A drone's landing leg and its crossbar meet in a two-part clamp. Yours is the half on the -y side. The origin is where the two tube axes cross.

- The leg is 22.2 mm in diameter and runs along z. It has no holes here, so the clamp must grip it by friction.
- The crossbar is 19.05 mm in diameter, leaves toward +x and rises 9°. An M4 bolt along y passes through it 36 mm from the origin.
- The other half has clearance holes at (x, z) = (-19, 0), (19.5, 21.5) and (19.5, -15.5). Screws of 4.2 mm for plastic come through them and reach 9 mm past the plane y = 0. Its face stops 0.5 mm short of that plane.

With the craft standing fully loaded, the leg pulls on the bar with about 60 N; landings add shocks. It sits in mud, spray and sun. 1,200 a year.

At 1,200 a year, a shape with two crossing half-round seats belongs in a mould. I choose nylon with 30% glass for stiffness and toughness. The mould opens along y: its core forms both seats, and the outside has draft.

The two tubes are held differently. The leg's seat has the tube's own diameter and my face also stops 0.5 mm short of the middle plane, so 1 mm stays open between the halves and the screws squeeze the leg. The crossbar's seat is 0.3 mm larger than the bar, because the M4 bolt through the bar holds it. A boss on the back of that seat gives the bolt's nut a flat at y = -13.5.

Walls round the tubes are 3.2 mm. Along the leg the clamp is 56 mm long, which spreads the grip. Three bosses, 8.6 mm at the flange, run to y = -9.5 with 3.4 mm holes, so the screws bite over about 8.5 mm and don't come out at the back.

The part in FreeCAD (millimetres):

```python
"""Tee counterhalf."""

import math
import FreeCAD as App
import Part
from FreeCAD import Vector

SKID_D = 22.225
BAR_D = 19.05
TEE_ANGLE, TEE_WALL, TEE_GAP, TEE_FLANGE, TEE_BOLT, TEE_BOSS, TEE_SCREWS = 9, 3.2, 0.5, 4, 36, 13.5, [(-19, 0), (19.5, 21.5), (19.5, -15.5)]
CLEAR = {3: 3.4, 4: 4.5, 5: 5.5, 6: 6.6, 8: 8.5}


def tan(degrees):
    return math.tan(math.radians(degrees))


def polar(radius, degrees, about=(0, 0)):
    return about[0] + radius * math.cos(math.radians(degrees)), about[1] + radius * math.sin(math.radians(degrees))


def inset(corners, by):
    """A convex counter-clockwise outline moved inward."""
    moved = []
    for before, here, after in zip(corners[-1:] + corners[:-1], corners, corners[1:] + corners[:1]):
        a, b = ((Vector(*q[:2]) - Vector(*p[:2])).normalize() for p, q in ((before, here), (here, after)))
        spot = Vector(*here[:2]) + Vector(-a.y - b.y, a.x + b.x) * (by / (1 + a.dot(b)))
        moved.append((spot.x, spot.y, max(here[2] - by, 0.3)))
    return moved


def outline(corners, y):
    """A closed wire square to the y axis, through corners (x, z, radius)."""
    arcs = []
    for before, here, after in zip(corners[-1:] + corners[:-1], corners, corners[1:] + corners[:1]):
        corner, radius = Vector(here[0], y, here[1]), here[2]
        a, b = ((Vector(p[0], y, p[1]) - corner).normalize() for p in (before, after))
        half = a.getAngle(b) / 2
        reach = radius / math.tan(half)
        middle = corner + (a + b).normalize() * (radius / math.sin(half) - radius)
        arcs.append((corner + a * reach, middle, corner + b * reach))
    edges = []
    for arc, following in zip(arcs, arcs[1:] + arcs[:1]):
        edges.append(Part.Arc(*arc).toShape())
        edges.append(Part.LineSegment(arc[2], following[0]).toShape())
    return Part.Wire(edges)


def pad(corners, start, end, draft):
    """A solid along y from an outline that narrows toward the end."""
    narrowed = inset(corners, abs(end - start) * tan(draft))
    return Part.makeLoft([outline(corners, start), outline(narrowed, end)], True, True)


def boss(spots, d, start, end, draft):
    """Round bosses along y; they narrow toward the end."""
    length, way = abs(end - start), Vector(0, end - start, 0)
    return [Part.makeCone(d / 2, d / 2 - length * tan(draft), length, Vector(x, start, z), way) for x, z in spots]


def tee_body(wall):
    """The leg along z and the crossbar toward x, with so much wall round them."""
    leg = Part.makeCylinder(SKID_D / 2 + wall, 60, Vector(0, 0, -30))
    crossbar = Part.makeCylinder((BAR_D + 0.3) / 2 + wall, 55, Vector(0, 0, 0), Vector(1, 0, tan(TEE_ANGLE)))
    return leg.fuse(crossbar).removeSplitter()


def tee_shell():
    """The halves stand a little apart, so that they squeeze the leg."""
    bolt, mouth = polar(TEE_BOLT, TEE_ANGLE), polar(48, TEE_ANGLE)
    edge = [(-25, -6, 3), (-15, -28, 3), (16, -28, 3), (*polar(-14, 90 + TEE_ANGLE, mouth), 2), (*polar(14, 90 + TEE_ANGLE, mouth), 2), (20, 28, 3), (-15, 28, 3), (-25, 6, 3)]
    shell = Part.makeBox(90, TEE_FLANGE, 60, Vector(-30, 0, -30))
    shell = shell.fuse(tee_body(TEE_WALL)).removeSplitter()
    shell = shell.fuse(boss([bolt], 10, TEE_BOSS, TEE_FLANGE, draft=-2)).removeSplitter()
    shell = shell.common(pad(edge, TEE_GAP, 16, draft=1.5))
    shell = shell.cut(tee_body(0))
    shell = shell.cut(Part.makeCylinder(CLEAR[4] / 2, 16, Vector(bolt[0], 0, bolt[1]), Vector(0, 1, 0)))
    return shell.removeSplitter()


part = tee_shell().mirror(Vector(0, 0, 0), Vector(0, 1, 0))
part = part.fuse(boss(TEE_SCREWS, 8.6, -TEE_FLANGE, -9.5, draft=1)).removeSplitter()
part = part.cut(boss(TEE_SCREWS, 3.4, 0, -9.5, draft=0.6))

result = part.removeSplitter()
Part.show(result)
```
